- A fixed axle for an idler gear in the wrist of a robot.
- Datum: the floor of the gear room, heights positive toward the cover.
- It stands in an aluminium casting, in a 12 H7 hole that ends 20 mm below the floor. The hole's mouth has a recess 18 mm across and 1 mm deep.
- It carries a ball bearing 12 × 32 × 10 between heights 8 and 18. The inner ring's shoulder is 18.4 mm across. The bearing must not creep off.
- A ring inside the gear, with a free bore of 27 mm, turns just below the bearing.
- The cover's underside is at 25 mm.
- Load: 1,000 N across the axle at the bearing's middle, reversing.
- 300 are needed each year.

The load acts 14 mm above the recess where the stud leaves the casting. That is 14 N m on a 12 mm section, or 14,000 / 170 = 82 MPa, which C45 bright bar carries without heat treatment.

The lower 18 mm are ground to 12.03 mm and pressed into the aluminium. They end 1 mm short of the hole's bottom, so the collar and not the tip stops the stud. The collar is 17 mm across and 9 mm high. It sits in the recess and sets the bearing at height 8. At 17 mm it touches only the inner ring, and clears the ring that turns round it by 5 mm.

Above it the seat is ground to a light grip on the bearing. A groove of 11.5 mm, 1.1 mm wide, takes a standard circlip right behind the bearing. The stud is 40 mm long and ends 4 mm below the cover.

The model, in CadQuery:

```python
"""Idler stud. Its lower end stands on z = 0, 19 mm below the floor of the gear room; z points toward the cover."""

import cadquery as cq

SEAT = 0.011
PRESS = 0.03
LEAD_IN = 0.5
STUD = ((12 + PRESS, 18), (17, 27), (12 + SEAT / 2, 40))  # (diameter, z where the step ends)
STUD_CLIP_Z = 37
CLIP_GROOVE, CLIP_RIM, CLIP_WIDTH = 11.5, 16, 1.1  # DIN 471 circlip for a 12 mm shaft; width of the groove

(foot_d, foot_end), (collar_d, collar_end), (seat_d, length) = STUD

# (radius, z) along the outside, with a lead-in on each edge
profile = [
    (0, 0),
    (foot_d / 2 - LEAD_IN, 0),
    (foot_d / 2, LEAD_IN),
    (foot_d / 2, foot_end),
    (collar_d / 2 - LEAD_IN, foot_end),
    (collar_d / 2, foot_end + LEAD_IN),
    (collar_d / 2, collar_end - LEAD_IN),
    (collar_d / 2 - LEAD_IN, collar_end),
    (seat_d / 2, collar_end),
    (seat_d / 2, length - LEAD_IN),
    (seat_d / 2 - LEAD_IN, length),
    (0, length),
]
stud = cq.Workplane("XZ").polyline(profile).close().revolve(360, (0, 0), (0, 1))

clip_groove = (
    cq.Workplane("XY", origin=(0, 0, STUD_CLIP_Z))
    .circle(CLIP_RIM / 2)
    .circle(CLIP_GROOVE / 2)
    .extrude(CLIP_WIDTH)
)

result = stud.cut(clip_groove)
```
